At the hand-wheel end of a small water turbine, the shaft's ball bearing needs a carrier that also keeps the weather out. All distances are from the turbine's middle plane. The bearing, 20 × 47 × 14 mm, lies at 73 to 87 and must be stopped from moving outward. A wave spring behind the shaft's other bearing presses the shaft toward this one. The turbine's cover has a 64 mm bore from 66 out to its face at 83, with four M6 threads on a 92 mm circle. A lip seal, 20 × 28 × 4 mm, goes outside the bearing. Drips from the water seal collect at 66 to 69 and must run out below without passing through the bearing. The bearing carries about 400 N at most, and the hand wheel's hub starts at 121. The yearly number is 20.

The load is small; what counts is that bearing, lip seal and cover bore share one axis. A turned piece of 6061-T6 gives that, with the bearing's seat bored to H7 from the same side as the body is turned.

The body slides into the cover with 0.06 mm of play and ends at 69, which leaves the drip room free. The bearing slides in and stops against a shoulder at 87, where the wave spring holds it, so this end fixes the shaft. The lip seal is pressed in first and lies beyond that shoulder. A low boss, 38 mm across and 2 mm high, gives the metal that covers the seal's outer side.

A 3 mm hole runs lengthwise through the wall, 28 mm from the axis, between the bearing's seat and the body's outside. It is set at the bottom and takes drips past the bearing to the open air. The 115 mm flange is 8 mm thick, enough for four countersunk M6 screws.

The part in CadQuery (millimetres):

```python
"""Bearing cap."""

import cadquery as cq

LEAD = 0.5  # lead-in chamfer
CLEAR = {3: 3.4, 4: 4.5, 5: 5.5, 6: 6.6, 8: 9.0, 10: 11.0, 12: 13.5}
CASING_HALF = 72
COVER_T = 11
COVER_X = CASING_HALF + COVER_T
CARTRIDGE_D = 64
CARTRIDGE_PCD = 92
CARTRIDGE_END = 69
CAP_FLANGE = (115, 8)
TURBINE_BEARING = (20, 47, 14)
SHAFT_SHOULDER = 73
LIP_SEAL = (20, 28, 4)
LIP_SEAL_BOSS = (38, 2)
WEEP_D = 3
WEEP_R = 28


def make_bearing_cap():
    """A 6204 slides in it (H7), behind a lip seal that is pressed in first (H8); its weep hole lies toward +Y, which points down once it is fitted."""
    flange, t = CAP_FLANGE
    body, bearing, top = CARTRIDGE_D / 2 - 0.03, TURBINE_BEARING[1] / 2 + 0.005, SHAFT_SHOULDER + TURBINE_BEARING[2]
    hole, seat, floor, face = LIP_SEAL[0] / 2 + 1, LIP_SEAL[1] / 2, top + 1 + LIP_SEAL[2], COVER_X + t
    nose, end = LIP_SEAL_BOSS[0] / 2, face + LIP_SEAL_BOSS[1]
    profile = [
        (bearing, CARTRIDGE_END + 1),
        (bearing + 1, CARTRIDGE_END),
        (body - 1, CARTRIDGE_END),
        (body, CARTRIDGE_END + 1),
        (body, COVER_X),
        (flange / 2 - LEAD, COVER_X),
        (flange / 2, COVER_X + LEAD),
        (flange / 2, face - 1),
        (flange / 2 - 1, face),
        (nose, face),
        (nose, end - LEAD),
        (nose - LEAD, end),
        (hole, end),
        (hole, floor),
        (seat, floor),
        (seat, top + 1 + LEAD),
        (seat + LEAD, top + 1),
        (bearing - 4, top + 1),
        (bearing - 4, top),
        (bearing, top),
    ]
    return (
        cq.Workplane("XZ")
        .polyline(profile)
        .close()
        .revolve(360, (0, 0), (0, 1))
        .copyWorkplane(cq.Workplane("XY", origin=(0, 0, face)))
        # For ISO 10642 screws.
        .polarArray(CARTRIDGE_PCD / 2, 45, 360, 4)
        .cskHole(CLEAR[6], 2 * 1.12 * 6, 90)
        .pushPoints([(0, WEEP_R)])
        .hole(WEEP_D)
    )


result = make_bearing_cap()
```
